A breaker of the wrong rating must not go into this cradle. One pin on each side of the breaker does the check: it passes a grooved block in the right cradle and runs against the block in any other.

The pin stands on a steel cheek 3 mm thick, in an 8 mm hole. Measured outward from the cheek's outer face, the block begins at 8 mm and its groove is 5 mm deep, so the floor lies at 13 mm. The groove is 12 mm high, centred on the hole, and open at both ends. The breaker travels 46 mm along it.

In the right cradle the pin carries nothing. In a wrong one it meets the block, and the hand can crank on far past the 1,000 N that racking takes. Its full force puts 5 kN on the racking screw; through the gear's 20 mm radius and the crank's 32 mm height that is 5,000 × 20 / 32, about 3,100 N at the breaker. Assume that one pin takes it all. Indoor use, 2,400 pins a year.

The pin has to reach well into the groove without touching it, and stop the breaker if the groove isn't there. It stands 12 mm out from the cheek: 4 mm into the groove, 1 mm short of its floor. With 10 mm diameter it has 1 mm of air above and below, so a little play of the breaker doesn't make it rub.

The tail is 8.04 mm for the 8 mm hole. It presses in, and the collar above it seats on the cheek and sets the reach. The tail is 3 mm long and ends flush inside.

Against a wrong block the force acts about 10 mm from the cheek: 3,100 × 10 / 51 mm³ = 608 MPa in the tail of a plain pin. Ordinary free-cutting steel suits a small part turned from bar, but it yields at about 400 MPa, and a press fit in 3 mm of sheet doesn't hold 31 N m. Such a pin bends or tears out and may let a wrong breaker in.

So the pin has a collar of 14 mm diameter, 7 mm high, on the cheek, which stays 1 mm clear of the block. It is of S355 steel, with a 1.5 mm chamfer on the tail's end, welded in from inside and ground flush before the cheek is plated. The collar's edge takes the tilt: the tail is pulled with about 31,000 / 6 = 5.2 kN, or 102 MPa, and the 10 mm end bends with 3,100 × 3 / 98 mm³ = 95 MPa. The weld, 1.5 mm deep round the 8 mm hole, takes the same pull with 5,200 / 38 mm² = 137 MPa in shear. S355 yields at 355 MPa, and at about 205 MPa in shear.

The block must hold too. One M6 screw fixes it to the cradle's side plate, 17.5 mm above the pin's line. Its grip resists about 10 N m, but the pin turns the block with 3,100 × 17.5 = 54 N m and swings it out of the way. The designers of the block and the side plates are asked for a second M6 × 12 screw, level with the pin, with a thread in the block and a 6.6 mm hole in the plate; it ends 1 mm behind the groove's floor. Until the block has it, a wrong breaker may still get in.

The tail's chamfer also leads it into its hole; the outer end has one of 0.3 mm. The pin is plated together with the cheek, in blackened zinc.

CAD program (FreeCAD, mm):

```python
"""Key pin."""

import FreeCAD as App
import Part
from FreeCAD import Vector

PRESS = 0.04
CHEEK_T = 3


def turned(start, *lands, bevel=1.5, lead=0.3):
    """A turned shape about z, with a bevel for the weld at its start and a lead-in at its end: each land is (diameter, where it ends)."""
    corners = [(start, 0)]
    for d, end in lands:
        corners += [(corners[-1][0], d / 2), (end, d / 2)]
    first, last = corners[1][1], corners[-1][1]
    corners = [
        (start, 0),
        (start, first - bevel),
        (start + bevel, first),
        *corners[2:-1],
        (end - lead, last),
        (end, last - lead),
        (end, 0),
    ]
    points = [Vector(r, 0, z) for z, r in corners]
    section = Part.Face(Part.makePolygon(points + [points[0]]))
    return section.revolve(Vector(0, 0, 0), Vector(0, 0, 1), 360)


# S355, welded in from inside; the collar's edge takes the tilt when the pin meets a wrong block
pin = turned(-CHEEK_T, (8 + PRESS, 0), (14, 7), (10, 12))

result = pin
Part.show(result)
```
